On a palletizing robot, a servo motor hangs its shaft down into a grease chamber and must drive a large gear there. This part is the small gear on that shaft. Depths are from the motor's mounting face.

- Shaft: 42 mm, shoulder at 6 mm, end at 113 mm, with an M12 thread in the end; key 12 mm wide, standing 3 mm above the shaft.
- Mating gear: module 2, 139 teeth, 20°, axis 175 mm away, teeth from 104 to 126 mm deep.
- Chamber: 90 mm across, floor at 132 mm.
- Peak torque 46 N m, reversing; 2470 rpm.
- It must not creep along the shaft.
- 150 a year.

The mating teeth reach 13 mm past the shaft's end, so the gear has to overhang. A long hub solves this: the piece is 122 mm long, from the shaft's shoulder to 128 mm deep, with teeth on the last 26 mm. They cover the mating 22 mm with 2 mm over at each side.

Centre distance and module give 36 teeth. The peak tooth force is 46 / 0.036 = 1280 N, or about 1280 / (22 x 2 x 0.38) = 77 MPa at the root, modest for hardened 42CrMo4.

The hub is 66 mm across, just under the 67 mm root circle, so the hob runs out freely. About 8 mm of steel remain over the keyway's corners.

A recess 50 mm across and 8 mm deep in the toothed end takes a washer. The shaft's end screw pulls on it and clamps the gear against the shoulder. The bore is ground after hardening, so that the teeth run true.

The model, in CadQuery:

```python
"""J1 pinion, the small gear on the motor's shaft.

Z = 0 is its toothed end, 128 mm below the motor's mounting face; Z points up to the motor.
PINION_Z and J1_MOTOR_Z are the heights of that end and of the mounting face above the robot's floor.
"""

from math import acos, cos, degrees, radians, sin, tan
import cadquery as cq

LEAD_IN = 0.8


def polar(r, angle):
    return r * cos(radians(angle)), r * sin(radians(angle))


BIG_MOTOR_SHAFT = 42
BIG_MOTOR_KEY = (12, 3)         # DIN 6885: width, height above the shaft
MOTOR_SHOULDER = 6
MODULE = 2
PINION_TEETH = 36
BACKLASH = 0.12
PINION_Z, PINION_T, PINION_HUB, PINION_RECESS = 304, 26, 66, (50, 8)
J1_MOTOR_Z = 432


def gear_outline(teeth):
    """Involute teeth of 20 degrees; one tooth stands on +X."""
    pitch, pressure = MODULE * teeth / 2, radians(20)
    base, root, tip = pitch * cos(pressure), pitch - 1.25 * MODULE, pitch + MODULE

    def half(r):
        a = acos(min(base / r, 1))
        return 90 / teeth + degrees(tan(pressure) - pressure - tan(a) + a - BACKLASH / (2 * pitch))

    outline = cq.Workplane("XY").moveTo(*polar(root, -half(root)))
    for k in range(teeth):
        a = 360 * k / teeth
        if k > 0:
            outline = outline.lineTo(*polar(root, a - half(root)))
        outline = (
            outline
            .threePointArc(polar(pitch, a - half(pitch)), polar(tip, a - half(tip)))
            .lineTo(*polar(tip, a + half(tip)))
            .threePointArc(polar(pitch, a + half(pitch)), polar(root, a + half(root)))
        )
    return outline.close()


KEYWAY = (BIG_MOTOR_KEY[0], BIG_MOTOR_SHAFT / 2 + BIG_MOTOR_KEY[1] + 0.3)       # DIN 6885
PINION_L = J1_MOTOR_Z - MOTOR_SHOULDER - PINION_Z       # its hub reaches the shoulder of the motor's shaft

hub = (
    cq.Workplane("XY", origin=(0, 0, PINION_T - 1))
    .circle(PINION_HUB / 2)
    .extrude(PINION_L - PINION_T + 1)
    .faces(">Z").edges().chamfer(0.5)
)

pinion = gear_outline(PINION_TEETH).extrude(PINION_T).union(hub)

# Bore for the motor's shaft
pinion = (
    pinion.faces(">Z").workplane(origin=(0, 0, PINION_L))
    .cskHole(BIG_MOTOR_SHAFT, BIG_MOTOR_SHAFT + 2 * LEAD_IN, 90)
)

# Recess for the washer
recess = cq.Workplane("XY").circle(PINION_RECESS[0] / 2).extrude(PINION_RECESS[1])
pinion = (
    pinion.cut(recess)
    .faces("<Z").edges(cq.selectors.NearestToPointSelector((0, 0, 0)))
    .chamfer(LEAD_IN)
)

keyway = cq.Workplane("XY").box(KEYWAY[1], KEYWAY[0], PINION_L, centered=(False, True, False))

result = pinion.cut(keyway)
```
